The robotic arm of a rover stands on this part, which turns with its turntable; one is made a year. With the turntable's axis and the part's underside as datum, x rearward, a hub below offers a 34.96 mm spigot 5 mm high, a 58 mm flange and eight M4 screws on a 45 mm circle, the first at 22.5°. Two upright side plates 117 mm apart are held by M5 screws at x −12, 16 and 44, 6.35 mm up, and a motor's plate stands on top from x 50 to 62.7, held from below by M5 screws at (56.35, ±42). An 8 mm stop dowel hangs 11 mm down at (56, 0). The arm tilts it with 110 N m and twists it with up to 107 N m, and its leads pass up the middle.

The sides of this plate set the distance and squareness of the arm's fork. It is therefore milled from plate all round, 117 mm wide, and not left as cut.

Screws into the edges settle the thickness. At 12.7 mm, an M5 thread has 3.9 mm of aluminium above and below it. Each edge has three threads, 12 mm deep.

A 35 mm hole fits the hub's spigot and lets the leads through. Eight 4.5 mm holes take the M4 screws. Tilting adds at most 4 × 110 / (8 × 0.045) = 1.2 kN to a screw, so a preload of about 5.6 kN keeps the joint closed. The same preload passes the twist by friction.

The plate ends at x −32, 3 mm beyond the hub's flange, and at x 62.7, flush with the motor's plate. The stop dowel is pressed in under that plate.

CAD program (build123d, mm):

```python
"""Base plate."""

from math import acos, atan2, cos, degrees, hypot, radians, sin, tan
from build123d import *

def polar(length, angle, start=(0, 0)):
    return (start[0] + length * cos(radians(angle)), start[1] + length * sin(radians(angle)))


def ring(diameter, count, first=0):
    return [polar(diameter / 2, first + k * 360 / count) for k in range(count)]


def corners(x, y):
    return [(-x, -y), (x, -y), (x, y), (-x, y)]


BLOCK = 12.7
CLEAR = {3: 3.4, 4: 4.5, 5: 5.5, 6: 6.6, 8: 9}
PITCH = {3: 0.5, 4: 0.7, 5: 0.8, 6: 1, 8: 1.25, 10: 1.5, 12: 1.75}
PRESS = 0.02  # off a hole that takes a dowel, a bush or a bearing's outer ring
RING_BORE = 35
RING_INNER_SCREWS = ring(45, 8, 22.5)
TABLE_STOP = 56
TABLE_PIN = 8
BASE_FRONT = -32
BACK_X = 50
BASE_SCREWS = (-12, 16, 44)
FOOT_SCREWS = [(BACK_X + BLOCK / 2, y) for y in (-42, 42)]  # up through the base plate into the motor plate
CHEEK_IN = 58.5


def wrap(*circles):
    """The face inside a band laid anticlockwise round circles (x, y, r); a negative r is a hollow, 0 a sharp corner."""
    after = circles[1:] + circles[:1]
    normals = [degrees(atan2(b[1] - a[1], b[0] - a[0]) - acos((a[2] - b[2]) / hypot(b[0] - a[0], b[1] - a[1]))) for a, b in zip(circles, after)]
    edges = []
    for k, (here, there) in enumerate(zip(circles, after)):
        start, end, r = normals[k - 1], normals[k], here[2]
        if r:
            sweep = (end - start) % 360 if r > 0 else -((start - end) % 360)
            edges.append(Edge.make_three_point_arc(*(polar(r, start + sweep * f, here) for f in (0, 0.5, 1))))
        edges.append(Edge.make_line(polar(r, end, here), polar(there[2], end, there)))
    return Face(Wire(edges))


def profile(*turns):
    """The half section of a turned piece about z, from corners (diameter, z) or (diameter, z, chamfer)."""
    spots, points = [Vector(t[0] / 2, 0, t[1]) for t in turns], []
    for k, (spot, turn) in enumerate(zip(spots, turns)):
        points += [spot + (other - spot).normalized() * turn[2] for other in (spots[k - 1], spots[(k + 1) % len(spots)])] if turn[2:] else [spot]
    return Face(Wire.make_polygon(points))


def along(point, way, x=None):
    """A place at the point whose z points this way."""
    return Plane(point, x_dir=x, z_dir=way).location


def holes(points, diameter):
    with Locations(*points):
        Hole(diameter / 2)


def drill_depth(size, depth):
    return depth + 3 * PITCH[size]


def tapped(places, size, depth):
    """Blind threads into the faces whose outward normals are the places' z."""
    core, bottom = size - PITCH[size], -drill_depth(size, depth)
    section = profile((0, 0), (0, bottom - core / 2 / tan(radians(59))), (core, bottom), (core, -depth), (size, -depth), (size, 0))
    with Locations(*places):
        add(Solid.revolve(section, 360, Axis.Z), mode=Mode.SUBTRACT)


def rounded(width, height, radius, x=0, y=0):
    return wrap(*((x + a, y + b, radius) for a, b in corners(width / 2 - radius, height / 2 - radius)))


Y = Vector(0, 1, 0)


def edge_places(spots, half, thickness):
    """The mouths of screws in the two edges at y = -half and half of a plate."""
    return [along((x, s * half, thickness / 2), Y * s) for x in spots for s in (-1, 1)]


rear = BACK_X + BLOCK
with BuildPart() as part:
    extrude(rounded(rear - BASE_FRONT, 2 * CHEEK_IN, 1, (rear + BASE_FRONT) / 2), BLOCK)
    holes([(0, 0)], RING_BORE)
    holes(RING_INNER_SCREWS, CLEAR[4])
    holes(FOOT_SCREWS, CLEAR[5])
    holes([(TABLE_STOP, 0)], TABLE_PIN - PRESS)
    tapped(edge_places(BASE_SCREWS, CHEEK_IN, BLOCK), 5, 12)

result = part.part
```
